This is the first segment of a prosthetic little finger, from knuckle to middle joint. The knuckle axis is the datum; down means toward the back of the finger.

At the knuckle end it is fastened to a metal gear housing, 11.8 mm wide with a round back, which ends at 12.4 mm. Two M1.6 threads in it face up, at 10.3 mm and 4.55 mm either side, in faces 3.3 mm down. A cap 14 mm wide covers the housing's back as far as 6.2 mm. A motor of 10 mm diameter lies 11 mm down and ends at 37.6 mm; two wires and a cord run above it.

The middle joint is a 2.5 mm pin, 42 mm out and 9 mm down, fixed in a fork with 9.9 mm between its cheeks. A pulley 4.2 mm wide turns in the middle of the fork. The cord is tied to a 2 mm pin across the fork, the tendon pin. When the finger is straight, this pin lies at 46.5 mm and 8 mm down, and stops there on the segment; from there the fork bends up by 98°. The cord passes under a roller 4.6 mm long on a 1 mm pin, at 32 mm and 3.2 mm down. A return spring hooks on another 1 mm pin, at 46 mm and 12.4 mm down.

A push on the fingertip loads the joint with 260 N. The next finger is 17 mm away. 100 a year.

Clamp, motor tube, cord channel and hinge all belong in one piece, and no cutter reaches into it. Sintered PA12 gives these hollows without tools.

The knuckle end is a 14 mm wide saddle round the housing's back, with two ledges for the screws. It blends into a 12 mm tube with a 10.3 mm bore. That leaves a wall of 0.85 mm, enough because the motor fills it. A ridge on top covers wires and cord.

At the far end the tube narrows to a 9.6 mm nose between the fork's cheeks. A 4.5 mm slot for the pulley splits it into two prongs of 2.55 mm. The joint's 260 N presses them with 260 / (2.5 × 5.1) = 20 MPa, which nylon stands for a push but not as a lasting load.

Sintered holes aren't accurate enough for pins, so all three are drilled in a jig: 2.7 mm for the joint pin, which turns here, and 0.98 mm for the two small pins, which are pressed in.

CAD program (FreeCAD, mm):

```python
"""Short finger tube."""

import math
import FreeCAD as App
import Part
from FreeCAD import Vector

X, Y, Z = Vector(1, 0, 0), Vector(0, 1, 0), Vector(0, 0, 1)
SIDES = (1, -1)
SLIP = 0.2  # play of a pin in nylon
PRESS = 0.02
SHORT = 42
MODULE = 0.6
TEETH = 25
WORM_PITCH_D = 7
MOTOR_Z = -(MODULE * TEETH + WORM_PITCH_D) / 2
MOTOR_GAP = 4.4
GEAR_W = 11.8
GEAR_END = 12.4
EAR_TOP = -3.3
TUBE_SCREW_X, TUBE_SCREW_Y, CLAMP_SEAT, CLAMP_TOP, CLAMP_X, CLAMP_BLEND = 10.3, 4.55, -2.4, -1.4, (7, 13.2), 3.5
CAP_W = 14
CAP_R = 18
TUBE_D, TUBE_BORE = 12, 10.3
JOINT_Z = -9
JOINT_ROD = 2.5
JOINT_R = 6.5
NOSE_W = 9.6
NOSE_X = -3.4
HINGE_PLAY = 0.3
PULLEY_W = 4.2
ROLLER_AT = (-10, 5.8)
ROLLER_W = 4.6
TENDON_PIN = (4.5, 1)
SPRING_PIN = (4, -3.4)
SMALL_PIN = 1
CROSS_PIN = 2


def outline(axis, at, corners):
    """A face across an axis, through corners (u, v), or (u, v, radius) where they are rounded."""
    place = {"x": lambda u, v: Vector(at, u, v), "y": lambda u, v: Vector(u, at, v), "z": lambda u, v: Vector(u, v, at)}[axis]
    points, bends = [place(c[0], c[1]) for c in corners], []
    for k, (p, corner) in enumerate(zip(points, corners)):
        if len(corner) == 2:
            bends.append([p])
            continue
        back, on = (points[k - 1] - p).normalize(), (points[(k + 1) % len(points)] - p).normalize()
        half, r = back.getAngle(on) / 2, corner[2]
        reach = r / math.tan(half)
        bends.append([p + back * reach, p + (back + on).normalize() * (r / math.sin(half) - r), p + on * reach])
    edges = []
    for bend, following in zip(bends, bends[1:] + bends[:1]):
        if len(bend) == 3:
            edges.append(Part.Arc(*bend).toShape())
        if (following[0] - bend[-1]).Length > 1e-6:
            edges.append(Part.LineSegment(bend[-1], following[0]).toShape())
    return Part.Face(Part.Wire(edges))


def oblong(u0, u1, v0, v1, r=0):
    return [(u, v, r) if r else (u, v) for u, v in ((u0, v0), (u1, v0), (u1, v1), (u0, v1))]


def about(width, middle=0):
    return middle - width / 2, middle + width / 2


def pad(axis, span, corners):
    """Extrudes an outline over a span of an axis; its corners are (y, z) along x, (x, z) along y, (x, y) along z."""
    way = {"x": X, "y": Y, "z": Z}[axis]
    return outline(axis, min(span), corners).extrude(way * (max(span) - min(span)))


def boss(at, way, d, length):
    return Part.makeCylinder(d / 2, length, Vector(*at), way)


def pin_hole(at, d, width):
    """A hole across the middle plane at (x, z)."""
    return boss((at[0], -width / 2, at[1]), Y, d, width)


def sleeve(length, ridge, ridge_end, nose):
    """A digit's first segment: a clamp over the gear housing, which blends into a tube over the motor and a ridge over its leads."""
    half, inner, neck = CAP_W / 2, GEAR_W / 2 + 0.1, TUBE_BORE / 2
    clamp = [(-half, CLAMP_TOP, 2.5), (-half, -CAP_R, half - 1), (half, -CAP_R, half - 1), (half, CLAMP_TOP, 2.5)]
    blend = [(-neck, ridge - 0.4, 4.6), (-neck, MOTOR_Z - 5.6, 5), (neck, MOTOR_Z - 5.6, 5), (neck, ridge - 0.4, 4.6)]
    body = boss((CLAMP_X[1], 0, MOTOR_Z), X, TUBE_D, length)
    body = body.fuse(pad("x", (CLAMP_X[1], ridge_end), [(-5.5, MOTOR_Z + 2), (5.5, MOTOR_Z + 2), (3.6, ridge, 2.3), (-3.6, ridge, 2.3)]))
    body = body.fuse(pad("x", (length - 8.5, length + 7), oblong(*about(TUBE_D), MOTOR_Z, JOINT_Z + 5)))
    body = body.common(pad("y", about(CAP_W), [(0, 0), (0, -CAP_R), *[(length + u, JOINT_Z + w, *r) for u, w, *r in nose]]))
    body = body.fuse(pad("x", CLAMP_X, clamp))
    sections = [outline("x", CLAMP_X[1] + x, section).OuterWire for x, section in ((0, clamp), (CLAMP_BLEND, blend))]
    body = body.fuse(Part.makeLoft(sections, True))
    body = body.cut(pad("x", (0, 8.3), oblong(*about(CAP_W), -5, 0)))
    body = body.cut(pad("x", (0, GEAR_END), [(-inner, EAR_TOP), (-inner, MOTOR_Z - inner, inner), (inner, MOTOR_Z - inner, inner), (inner, EAR_TOP)]))
    for s in SIDES:
        body = body.cut(pad("z", (CLAMP_SEAT, 0), oblong(TUBE_SCREW_X - 4, TUBE_SCREW_X + 1.8, s * (TUBE_SCREW_Y - 1.8), s * CAP_W, 1.7)))  # recess for the screw's head
        body = body.cut(boss((TUBE_SCREW_X, s * TUBE_SCREW_Y, EAR_TOP), Z, 1.8, 2))
    return body


def motor_room(length, ridge):
    end = length - MOTOR_GAP + 0.2
    return [boss((0, 0, MOTOR_Z), X, TUBE_BORE, end),
            pad("x", (0, end), [(-3.6, -8), (3.6, -8), (2.9, ridge - 0.85, 1), (-2.9, ridge - 0.85, 1)])]


def finger_tube_holes(length):
    return [pin_hole((length + u, JOINT_Z + w), d, TUBE_D)
            for (u, w), d in (((0, 0), JOINT_ROD + SLIP), (ROLLER_AT, SMALL_PIN - PRESS), (SPRING_PIN, SMALL_PIN - PRESS))]


length = SHORT

# The tendon pin rests on the nose when the finger is straight
ridge, (u, w), rest, half = -3.2, ROLLER_AT, TENDON_PIN[1] - CROSS_PIN / 2 - 0.1, NOSE_W / 2
nose = [(-6, -9), (-1, -8.05), (JOINT_R - 0.1, -5.2, 5), (JOINT_R - 0.1, rest), (3.3, rest), (3.3, 3, 2.9), (-6, 3), (u + 1, 4), (u - 2, 4), (u - 2, 9)]
tube = sleeve(length, ridge, length - 7, nose)
for s in SIDES:  # narrows the nose for the link's cheeks, and domes it
    tube = tube.cut(pad("y", (s * half, s * TUBE_D), [(length + x, JOINT_Z + z) for x, z in ((NOSE_X, -9), (8, -9), (8, 5), (NOSE_X - 0.8, 5), (NOSE_X, 0))]))
    centre = Vector(length, 0, JOINT_Z - 0.8)
    dome = outline("z", 0, [(2, s * (half + 0.05)), (7.15, s * (half + 0.05), 2.4), (7.15, s), (12, s), (12, s * 7), (2, s * 7)])
    dome.Placement = App.Placement(centre, App.Rotation(Y, -25))
    tube = tube.cut(dome.revolve(centre, Y, 112))
tube = tube.fuse(pad("y", about(8), [(length + u - 2.6, -7), (length + u + 1.5, -7), (length + u + 1.5, JOINT_Z + w + 1.5, 1.4), (length + u - 1.5, JOINT_Z + w + 1.5, 1.4)]))
for room in motor_room(length, ridge):
    tube = tube.cut(room)
tube = tube.cut(pad("y", about(ROLLER_W + 0.4), oblong(length + u - 2.7, length - 5, -7, 0)))
for hole in finger_tube_holes(length):
    tube = tube.cut(hole)
tube = tube.cut(pad("y", about(PULLEY_W + HINGE_PLAY), [(length + x, JOINT_Z + z) for x, z in ((-6, 9), (-6, -2.5), (-2.5, -2.5), (1.3, -5), (1.3, -9), (8, -9), (8, 9))]))

result = tube.removeSplitter()
Part.show(result)
```
